A drawbridge must report "up" and "down". Design the holder for its two sensors.

The datum is the hinge axis: x toward the bridge's tip, z up, y sideways from the bridge's middle.

- The bridge's side beam is steel, 200 high and centred on the axis. It extends 60 behind the axis, and its outer face is at y = 470. The bridge swings up by 81°.
- Sensors: M12 × 1, thread 33 long, range 4 mm. Each must see the beam in one end position only.
- Mounting: a steel wall plate at x = −170.
- Keep clear of the hinge bolt's head, radius 21 on the axis and out to y = 496. The raised bridge's rail post passes above z = 157, between y = 480 and 520.
- Six a year.

Both sensors can look at the same beam, because its rear end sweeps past the wall as the bridge swings. One plate therefore holds both.

The "down" sensor sits at x = −58, z = −86, just inside the lowered beam's rear corner. The "up" sensor sits at x = −77, z = 119, which only the raised beam covers, 5 inside its edge. Being so near the edges, each lets go after a small movement.

The plate lies from y = 500 to 505, outside the bolt's head. A sensor screwed in from outside to its full thread ends at y = 472, 2 from the beam and within its range.

The outline is a rectangle, 135 × 250. Its front edge stops at x = −35, clear of the bolt, and its top at z = 140, 17 below the passing post. The rear edge is welded to the wall plate.

Five millimetres of S355 holds five turns of the fine thread. The plate is laser-cut, tapped in a jig and painted.

The model, in CadQuery:

```python
"""Switch plate, drawn flat: x and y here are the brief's x and z from the hinge axis, and z runs from the outer face, at the brief's y = 505, toward the beam.
It keeps clear of the hinge bolt and of the raised bridge's last post."""

import cadquery as cq

BRIDGE_HINGE = (-5750, 3090)
WALL_PLATE_X = -5920
BRIDGE_SWITCHES, SWITCH_PLATE_Y = [(-77, 119), (-58, -86)], (500, 505)  # up and down: x, z from the hinge; both sense the left stringer

SWITCH_THREAD = (12, 1)

wall = WALL_PLATE_X - BRIDGE_HINGE[0]
result = (
    cq.Workplane("XY")
    .polyline([(wall, -110), (-35, -110), (-35, 140), (wall, 140)])
    .close()
    .extrude(SWITCH_PLATE_Y[1] - SWITCH_PLATE_Y[0])
    .faces(">Z")
    .workplane(origin=(0, 0, 0))
    .pushPoints(BRIDGE_SWITCHES)
    .hole(SWITCH_THREAD[0])
)
```
